Job: take the torque off a clutch shaft and pass it to a sliding coupling ring, in the wrist drive of a prosthetic hand.

Heights count from the clutch's mounting face.
- Shaft: 3 mm D, 2.5 over the flat. The flat runs from a step at height 2 to the end at 10.
- Mounting plate: 3 mm thick, with a 7 mm hole round the shaft. The clutch's fixed pilot fills this hole up to height 1.5. Two screw heads stand on the plate, their inner edges 4.1 mm from the axis.
- Ring: 2.5 mm thick, from height 7.3 to 9.8, with crossed slots 2.55 wide and 8.8 long. The gear above uses one slot, and its body starts at height 9.8; this piece uses the other.
- Ring and gear may stand up to 0.35 mm off the shaft's line, so the ring must be free to slide.

Torque: 0.8 N m in either direction, often reversed. Slots are greased; the air is dry. The hub must go on blind, from the end of the shaft. We build 5 a year.

The hard place is the flat of the D bore. At 0.8 N m one half of the flat carries about 1,070 N on 1.1 × 7 mm, with a peak near 275 MPa at its edge. Brass would be close to yielding there, so the hub is steel C45, turned and blackened.

The bore is broached to 3.03 mm, with only 0.015 mm more at the flat, to keep lost motion low. It has a conical lead-in for blind assembly, which then rests on the shaft's step and sets the height: the hub starts at 1.7, 0.2 mm above the clutch's pilot.

An outside diameter of 6.5 mm passes the plate's 7 mm hole with 0.25 mm all round and clears the screw heads by 0.85 mm.

Two milled dogs, 2.5 mm wide and 2.3 mm high, slide in the ring's slot with 0.05 mm of play. The hub is 7.9 mm long, so the dogs stop 0.2 mm short of the gear.

The model, in build123d:

```python
"""Coupling hub. Its lead-in rests on the step of the clutch's shaft; the flat runs on up one of its dogs.
Here z counts from the hub's lower end, which lies at height 1.7 over the clutch's mounting face."""

from build123d import *

RUN = 0.03
LEAD_IN = 0.3
DOG_W = 2.5
DOG_H = 2.3
COUPLING_D = 11
COUPLING_HUB_D, COUPLING_HUB_L = 6.5, 5.6
LOCK_SHAFT_D = 3
LOCK_FLAT = 1
UP = (Align.CENTER, Align.CENTER, Align.MIN)


def sink(at, along, d, depth):
    with Locations(Plane(at, z_dir=along)):
        Cone(d / 2, d / 2 - depth, depth, align=UP, mode=Mode.SUBTRACT)


def outline(points, plane=Plane.XY):
    return plane * Face(Wire.make_polygon([(u, v, 0) for u, v in points]))


def dogs(plane):
    """Two flats with a lead-in leave two dogs on a hub's end. They run across the plane, whose origin lies on that end and whose y points out of it."""
    half, beyond = DOG_W / 2, COUPLING_D / 2
    flat = [(half - LEAD_IN, 0), (half, -LEAD_IN), (half, -DOG_H), (beyond, -DOG_H), (beyond, 0)]
    for s in (-1, 1):
        extrude(outline([(s * u, v) for u, v in flat], plane), amount=beyond, both=True, mode=Mode.SUBTRACT)


length = COUPLING_HUB_L + DOG_H
with BuildPart() as hub:
    Cylinder(COUPLING_HUB_D / 2, length, align=UP)
    dogs(Plane((0, 0, length), x_dir=(0, 1, 0), z_dir=(1, 0, 0)))
    with BuildSketch():  # for the 3 mm D shaft, 2.5 over the flat
        Circle((LOCK_SHAFT_D + RUN) / 2)
        split(bisect_by=Plane.YZ.offset(LOCK_FLAT + RUN / 2), keep=Keep.BOTTOM)
    extrude(amount=length, mode=Mode.SUBTRACT)
    sink((0, 0, 0), (0, 0, 1), LOCK_SHAFT_D + RUN + 2 * LEAD_IN, LOCK_SHAFT_D / 2)

result = hub.part
```
